Each arm of a small robot is fixed to a nylon servo horn, and this piece presses the horn against the arm so that it can't slip at the servo's stall torque of 0.13 N m. The horn's two blades are 1.5 mm thick, about 4 mm wide near their ends and 14.5 mm long from the axis, its hub is 7 mm in diameter and 3.8 mm high, and the arm offers M3 threads 12 mm from the axis, 3.6 mm either side of one blade. The servo's fixed boss reaches 8.5 mm from the axis and ends 4.0 mm from the arm's inner face, the servo's case ends 7.0 mm from that face, a 1.2 mm circuit board lies on the arm round the screws, and 6,000 pieces are needed each year.

Only 2.5 mm remains between the blade and the servo's boss, so the clamp is a flat 2 mm plate and keeps 0.5 mm of air. The screw heads, 5.6 mm wide and 2.4 mm high, reach deeper than the boss's end, but they pass 1.2 mm outside the boss and 1.1 mm clear of the case. It is 5052-H32, cut by laser from the waste between larger blanks, and needs no bend.

A 7.3 mm hole slips over the hub and centres the plate. Two 3.2 mm holes take the screws, which pass 0.2 mm from the blade on either side. If the grip ever failed, they would stop the blade. It shouldn't: at 200 N a screw, 400 N × 0.15 friction × 10 mm is 0.6 N m, over four times the stall torque.

The plate is 26.2 × 14 mm. It runs 9 mm past the axis onto the other blade, so it sits level. The circuit board is thinner than the blade, and the clamp presses on the horn alone.

The model, in FreeCAD:

```python
"""Horn clamp."""

import FreeCAD as App
import Part
from FreeCAD import Vector

LEFT, RIGHT = -1, 1
SIDES = (LEFT, RIGHT)
SHEET = 2
M3_BOARD = 3.2
HORN_HUB_D = 7
HORN_HOLE_AT = 12
CLAMP_Y = 3.6
CLAMP_W, CLAMP_TAIL, CLAMP_NOSE, HORN_PLAY = 14, -9, 17.2, 0.15


def horn_clamp():
    # It slips over the horn's hub; its screws stand on either side of one blade and squeeze it on the arm
    plate = Part.makeBox(CLAMP_NOSE - CLAMP_TAIL, CLAMP_W, SHEET, Vector(CLAMP_TAIL, -CLAMP_W / 2, 0))
    corners = [e for e in plate.Edges if e.BoundBox.ZLength > SHEET / 2]
    plate = plate.makeFillet(2, corners)
    holes = [Part.makeCylinder(HORN_HUB_D / 2 + HORN_PLAY, SHEET)]
    for s in SIDES:
        holes.append(Part.makeCylinder(M3_BOARD / 2, SHEET, Vector(HORN_HOLE_AT, s * CLAMP_Y, 0)))
    return plate.cut(holes)


result = horn_clamp()
Part.show(result)
```
